- Role: the root block of a soft finger that curls when air is drawn from the gaps between its blocks. It anchors the finger and lets the air out.
- Datum: the finger's back, at the top of its rigid base; x toward the grip, z along the finger.
- Base: a cavity from z -3 down to -8, as wide as the sleeve's inside. Two bars, 2 mm square, cross it along x at y ±6, z -5, each on a post. A 6.4 mm opening at x 12 leads down to z -15.5.
- Sleeve: inside 24 x 16.8 mm, from z -3 up; back wall 2 mm, the others 1 mm, with cloth only in the back wall. Bonding windows: back 15 x 5.5 mm at z 4.3, front 13 x 2.6 mm at z 1.5.
- First fold: at the back, z 11, up to 33 degrees. The next block's face runs from z 12 at the back to 17.75 in front.
- Air tube: 4 x 2 mm, from below; 80 kPa vacuum.
- Load: 4 N across the finger at z 75.
- 30 a year.

At the bars the load makes 4 N x 80 mm = 0.32 N m, too much to trust to a glued face. So the block is 60 Shore A silicone, cured in the base itself. It closes round both bars, with 2 mm of silicone beneath them.

The upper face slopes from z 10 at the back to 4.25 in front. It mirrors the next block about the fold, so the two close evenly on the folded sleeve.

The tube is bonded into a 4.2 mm socket, 5 mm deep, in a spout that fills the base's opening. A 2.5 mm bore leads up to a slot, 15 x 7.5 mm, which opens into the first gap.

A rim, 1 mm high, stands in the back window. It locates the block and lengthens the seal. Pockets behind both windows take the bonding silicone. The bond line is 0.15 mm at the back, where the cloth holds the sleeve to size, but widens along the sides to 0.3 mm, and is 0.45 mm in front, where the sleeve shrinks.

The part in CadQuery (millimetres):

```python
"""Finger wedge A."""

from math import hypot
import cadquery as cq

FIT = 0.3  # play between printed pieces
BOND = 0.15  # bond line between silicone pieces
LEAD = 0.5  # lead-in chamfers
FAR = 120  # length of through cuts
LAYER = 0.5
BEAM = 2
FINGER_L, FINGER_SUNK = 93, 3
FINGER_WIDTHS = [(0, 26), (FINGER_L, 20.5)]  # station, width
FINGER_DEPTHS = [(-3, 19.8), (4.5, 19.8), (17.5, 21), (56, 18.7), (FINGER_L, 15.5)]  # station, depth
SKIN, BACK_WALL = 2 * LAYER, 2
DRAW_IN = 0.3  # more bond line in front of each wedge; along its sides this grows from none at the back to half in front: there no cloth keeps the sleeve from shrinking
BACK_R, FRONT_R = 2.5, 3.5
GAPS = [(11, 13.5), (31.5, 13), (50.5, 12.5), (68, 11.5)]  # station, length at the front
BACK_WINDOWS = [(4.3, 5.5, 15), (21, 13.5, 14.5), (41, 12, 13.5), (59, 10.5, 11), (80.5, 17, 11)]  # station, height, width
FRONT_WINDOWS = [(1.5, 2.6, 13), (21.8, 2.8, 12.5), (41.5, 2.8, 11), (59.5, 2.8, 9.5), (81.5, 11, 9.5)]
BACK_RIM, FRONT_RIM, BACK_POCKET, FRONT_POCKET = 1, 0.6, 5, 1
RIM_H = 1  # each wedge's back rim stands in its window: it locates the wedge and lengthens the seal
GAP_BACK = 2  # length of each gap at the fabric
AIR_X, AIR_D, AIR_SLOT = 11, 2.5, (15, 7.5)  # x of the slot and the posts; bore of the root wedge's inlet, which is at SCREW_X; and the blind slot that leads from it into the first gap
LUG_Z = -15.5
SOCKET_Z, BEAM_Z, BEAM_Y = -8, -5, 6
SCREW_X = 12
SPOUT_D = 6.4
SOCKET_D, SOCKET_L = 4.2, 5  # where a tube is bonded in
SIDES = (1, -1)


def between(rows, at):
    """The value at a place, on straight lines through the rows."""
    (a, p), (b, q) = next((pair for pair in zip(rows, rows[1:]) if at <= pair[1][0]), rows[-2:])
    return p + (q - p) * (at - a) / (b - a)


def tube_socket(bore, depth):
    """The room for a bonded tube, above z = 0: a lead-in, the socket with its bond line, and the air's way beyond."""
    r = SOCKET_D / 2
    return (
        cq.Workplane("XZ")
        .polyline([(0, 0), (r + FIT, 0), (r, LEAD), (r, SOCKET_L), (bore / 2, SOCKET_L), (bore / 2, depth), (0, depth)])
        .close()
        .revolve(360, (0, 0), (0, 1))
    )


def finger_section(back, front, inset=0.0, scallop=0.0, dent=0.0):
    """The finger across its length, on the plane from one station at its back to another at its front."""
    depth = between(FINGER_DEPTHS, front)
    slope = (front - back) / depth
    x0, x1 = (inset + BACK_WALL - SKIN if inset else 0), depth - scallop - inset
    y0, y1 = (between(FINGER_WIDTHS, back + slope * x) / 2 - inset for x in (x0, x1))
    stretch = hypot(1, slope)
    corners = [(x0 * stretch, -y0), (x1 * stretch, dent - y1), (x1 * stretch, y1 - dent), (x0 * stretch, y0)]
    section = (
        cq.Sketch()
        .polygon(corners + corners[:1])
        .vertices("<X")
        .fillet(BACK_R - inset)
        .reset()
        .vertices(">X")
        .fillet(FRONT_R - inset)
        .reset()
    )
    return section.moved(cq.Location(cq.Plane((0, 0, back), (1, 0, slope), (-slope, 0, 1))))


def root_tang(section):
    """The root wedge's tang in the interface and its spout, less the two cross beams and the post under each."""
    tang = cq.Workplane("XY").placeSketch(section).extrude(SOCKET_Z + FINGER_SUNK)
    spout = cq.Workplane("XY", origin=(SCREW_X, 0, LUG_Z)).circle(SPOUT_D / 2).extrude(SOCKET_Z - LUG_Z)
    places = [(0, s * BEAM_Y) for s in SIDES]
    beams = cq.Workplane("XY", origin=(AIR_X, 0, BEAM_Z)).pushPoints(places).box(FAR, BEAM, BEAM)
    posts = (
        cq.Workplane("XY", origin=(AIR_X, 0, BEAM_Z + SOCKET_Z))
        .pushPoints(places)
        .box(BEAM, BEAM, -SOCKET_Z, centered=(True, True, False))
    )
    return tang.union(spout).cut(beams).cut(posts)


def window_block(x, window, rim, reach):
    """A block along x from a window's outline, less a rim all around."""
    at, high, wide = window
    return cq.Workplane("YZ", origin=(x, 0, at)).rect(wide - 2 * rim, high - 2 * rim).extrude(reach)


def make_root_wedge():
    inset = SKIN + BOND
    at, length = GAPS[0]
    low = finger_section(-FINGER_SUNK, -FINGER_SUNK, inset, DRAW_IN, DRAW_IN / 2)
    high = finger_section(at - GAP_BACK / 2, at - length / 2, inset, DRAW_IN, DRAW_IN / 2)
    air_slot = (
        cq.Workplane("XY", origin=(AIR_X, 0, 1 - FINGER_SUNK))
        .slot2D(*AIR_SLOT, 90)
        .extrude(FINGER_L)
    )
    # the pockets behind the windows take the bonding silicone
    front_x = between(FINGER_DEPTHS, FRONT_WINDOWS[0][0]) - SKIN - FRONT_POCKET
    return (
        cq.Workplane("XY")
        .placeSketch(low, high)
        .loft()
        .union(root_tang(low))
        .cut(tube_socket(AIR_D, -LUG_Z).translate((SCREW_X, 0, LUG_Z)))
        .cut(air_slot)
        .union(window_block(BACK_WALL + BOND, BACK_WINDOWS[0], BOND, -RIM_H))
        .cut(window_block(BACK_POCKET, BACK_WINDOWS[0], BACK_RIM, -FAR))
        .cut(window_block(front_x, FRONT_WINDOWS[0], FRONT_RIM, FAR))
    )


result = make_root_wedge()
```
